- Connects a gripper to the end of a robot arm and tilts with it, 30° up and 100° down.
- Datum: middle of the pivot axis; x along it, to the right as seen from the front, y backward, z up.
- Arm's end: bearing rings face outward at x ±19, with a 0.5 mm shim on each. Its round nose has a 14.4 mm radius.
- Shaft: 8 mm, x −25.5 to 25.5. The left end has a head 2.5 thick with flats 9.8 apart; a 2.5 × 12 mm upright pin, centred on the shaft at x 22.5, carries the torque.
- Gripper deck: top face at z −11.3; M3 screws from below at x −20, 10 and 38, y −24.5.
- Gripper body: rear face at y −28.5, up to x 45.5.
- A lead clamp, 10 × 9.6, with an M2.5 screw at x −5, y −23.6, sits on top.
- Torque: 3.3 N m at most.
- Two per year.

Two lugs and a cross bar in one piece keep the gripper square to the pivot, so I mill it from 6061. The 8 mm holes are reamed through both lugs from one side and so lie in line.

The lugs are 6 mm thick and 39 mm apart, which fits the arm's end with its shims. The bar is 8.4 mm deep and 13 mm high. It stops 5.6 mm short of the turning nose and 0.1 mm short of the gripper body, and runs out to the right to reach the third deck screw.

The left lug has a slot 10 mm wide, open at the back. It holds the shaft's head with 0.1 mm on each side, so the cross holes line up for the pin. The pin in the right lug takes the torque. It reaches 2 mm into the aluminium on each side of the shaft, so 3.3 / 0.010 = 330 N on 5 mm² gives 66 MPa.

The model, in CadQuery:

```python
"""Wrist fork. The origin lies 1.5 in front of the pivot axis and 10.7 above it."""

import math
import cadquery as cq

PITCH = {2: 0.4, 2.5: 0.45, 3: 0.5, 4: 0.7, 5: 0.8}  # ISO 261 coarse
B688 = (8, 16, 5)
LEAD_IN = 0.5
YOKE_W = 38
LUG_AT, LUG_T, LUG_R, LUG_HEEL, FORK_SCREWS, FORK_SCREW_Y = (1.5, -10.7), 6, 8, 4, (-20, 10, 38), -23
LUG_SHIM = (8, 10, 0.5)  # bonded to each lug, on a mandrel through both; it bears on an inner ring only
LUG_X = YOKE_W / 2 + LUG_SHIM[2]
WRIST_HEAD = (13, 10, 2.5)
DECK_Z = -22
GRIP_X = 20.5
GRIP_W = 50
BODY_BACK = -27
BAR_BACK = -18.5
BAR_TOP = -9
FORK_CLAMP_AT = (-5, -22.1)


def sin(degrees):
    return math.sin(math.radians(degrees))


def cos(degrees):
    return math.cos(math.radians(degrees))


def tap_runout(d):
    return 1.5 * PITCH[d] + 0.2


def tapped(d, depth, z, points):
    """Blind tapped holes from height z; a negative depth goes down."""
    way = math.copysign(1, depth)
    thread = cq.Workplane("XY", origin=(0, 0, z)).pushPoints(points).circle(d / 2).extrude(depth)
    core = (
        cq.Workplane("XY", origin=(0, 0, z))
        .pushPoints(points)
        .circle((d - PITCH[d]) / 2)
        .extrude(depth + way * tap_runout(d))
    )
    return thread.union(core)


def slab(x, y, z):
    return cq.Workplane("XY", origin=(x[0], y[0], z[0])).box(x[1] - x[0], y[1] - y[0], z[1] - z[0], centered=False)


def tangent(point, radius, hand):
    """Where a line from the point touches a circle about the wrist's pivot."""
    y, z = point[0] - LUG_AT[0], point[1] - LUG_AT[1]
    angle = math.degrees(math.atan2(z, y) + hand * math.acos(radius / math.hypot(y, z)))
    return LUG_AT[0] + radius * cos(angle), LUG_AT[1] + radius * sin(angle)


LUG_OUT = LUG_X + LUG_T
LUG_MID = LUG_X + LUG_T / 2
WRIST_PIN = 2.5
SHAFT_NECK = WRIST_HEAD[2] - LUG_OUT  # the slot's floor; with the shaft's head home on it, the cross holes of shaft and right lug line up
HEAD_SLOT = (LUG_AT[0] - WRIST_HEAD[1] / 2, LUG_AT[0] + LUG_R)  # open at the lug's back

front, heel, back = (BODY_BACK + 0.1, BAR_TOP), (LUG_HEEL, DECK_Z), LUG_AT[0] + LUG_R

head_slot = (
    cq.Workplane("YZ", origin=(-LUG_OUT, sum(HEAD_SLOT) / 2, LUG_AT[1]))
    .slot2D(HEAD_SLOT[1] - HEAD_SLOT[0] + WRIST_HEAD[1], WRIST_HEAD[1])
    .extrude(WRIST_HEAD[2])
)

# the shaft's bore through both lugs, with a lead-in at the slot's floor
shaft_bore = (
    cq.Workplane("XY", origin=(0, *LUG_AT))
    .moveTo(SHAFT_NECK, 0)
    .lineTo(SHAFT_NECK, B688[0] / 2 + LEAD_IN)
    .lineTo(SHAFT_NECK + LEAD_IN, B688[0] / 2)
    .lineTo(LUG_OUT, B688[0] / 2)
    .lineTo(LUG_OUT, 0)
    .close()
    .revolve(360, (0, 0), (1, 0))
)

pin_hole = (
    cq.Workplane("XY", origin=(LUG_MID, LUG_AT[0], DECK_Z))
    .circle(WRIST_PIN / 2)
    .extrude(LUG_AT[1] + LUG_R - DECK_Z)
)

fork = (
    cq.Workplane("YZ")
    .moveTo(*tangent(front, LUG_R, -1))
    .lineTo(*front)
    .lineTo(front[0], DECK_Z)
    .lineTo(*heel)
    .lineTo(*tangent(heel, LUG_R, 1))
    .threePointArc((back, LUG_AT[1]), tangent(front, LUG_R, -1))
    .close()
    .extrude(LUG_OUT, both=True)
    .cut(slab((-LUG_X, LUG_X), (BODY_BACK, back), (DECK_Z, 0)))
    .union(slab((-LUG_OUT, GRIP_X + GRIP_W / 2), (front[0], BAR_BACK), (DECK_Z, BAR_TOP)))
    .cut(head_slot)
    .cut(shaft_bore)
    .cut(tapped(3, 7, DECK_Z, [(x, FORK_SCREW_Y) for x in FORK_SCREWS]))
    .cut(pin_hole)
    .cut(tapped(2.5, -6, BAR_TOP, [FORK_CLAMP_AT]))
)

result = fork
```
